- Lets a hexagonal steel shaft, 5.5 mm across flats, turn in a gearbox wall, and backs up a clutch spring on the same shaft.
- Datum: the wall's inner face. The wall is 1.5 mm thick, ABS, with an 8.4 mm round hole.
- Spring, on the inside: 11 mm outside, 1.3 mm wire, pushing outward with 50 to 57 N. Its end must sit 1.2 mm inside the datum and stay centred.
- On the outside, a sleeve 8.2 mm across on the same shaft starts 1.9 mm beyond the datum. A circlip behind it takes the spring's force.
- The spring must not press on the wall, or the shaft would drag.
- Radial load: a share of 70 N from the gear teeth. Speed: under 30 rpm.
- 200,000 a year.

The spring's force has to pass along the shaft and miss the wall. The bush does that as a plain strut: the spring pushes on its flange, and its outer end pushes on the sleeve.

The flange is 11.4 mm across and 1.05 mm thick, and stops 0.15 mm short of the wall. Inside it, an 8.2 mm nose enters the spring for 2.2 mm and keeps it centred. The same 8.2 mm diameter runs in the wall's hole with 0.2 mm of play.

Acetal slides well on ABS with little grease. Even if one bush took the whole 70 N, the pressure would be 70 / (8.2 x 1.5) = 5.7 MPa, modest at this speed.

The hexagon is 5.55 mm across flats, so the bush slides onto the shaft by hand and turns with it. At the corners 0.9 mm of wall is left. Chamfers of 0.3 mm at both ends lead it into spring and hole.

The model, in OpenSCAD:

```openscad
// Shaft bush. Makes the hexagon round where it runs in the gearbox wall, and seats the spring.
//
// z runs outward along the shaft; the datum, the wall's inner face, lies at z = BOX_IN.

$fn = 96;

SHAFT_AF = 5.5;

BOX_IN = 10.3;
BUSH_D = 8.2;
BUSH_FACE = 9.1;
BUSH_END = 12.2;
SPRING_D = 11;

module hexagon(flats, z0, z1) {
    translate([0, 0, z0])
        cylinder(r = flats / sqrt(3), h = z1 - z0, $fn = 6);
}

module bush() {
    r = BUSH_D / 2;
    difference() {
        rotate_extrude()
            polygon([
                [0, 6.9],
                [r - 0.3, 6.9],
                [r, 7.2],
                [r, BUSH_FACE],
                [SPRING_D / 2 + 0.2, BUSH_FACE],
                [SPRING_D / 2 + 0.2, BOX_IN - 0.15],
                [r, BOX_IN - 0.15],
                [r, BUSH_END - 0.3],
                [r - 0.3, BUSH_END],
                [0, BUSH_END]
            ]);
        hexagon(SHAFT_AF + 0.05, 6, 13);
    }
}

bush();
```
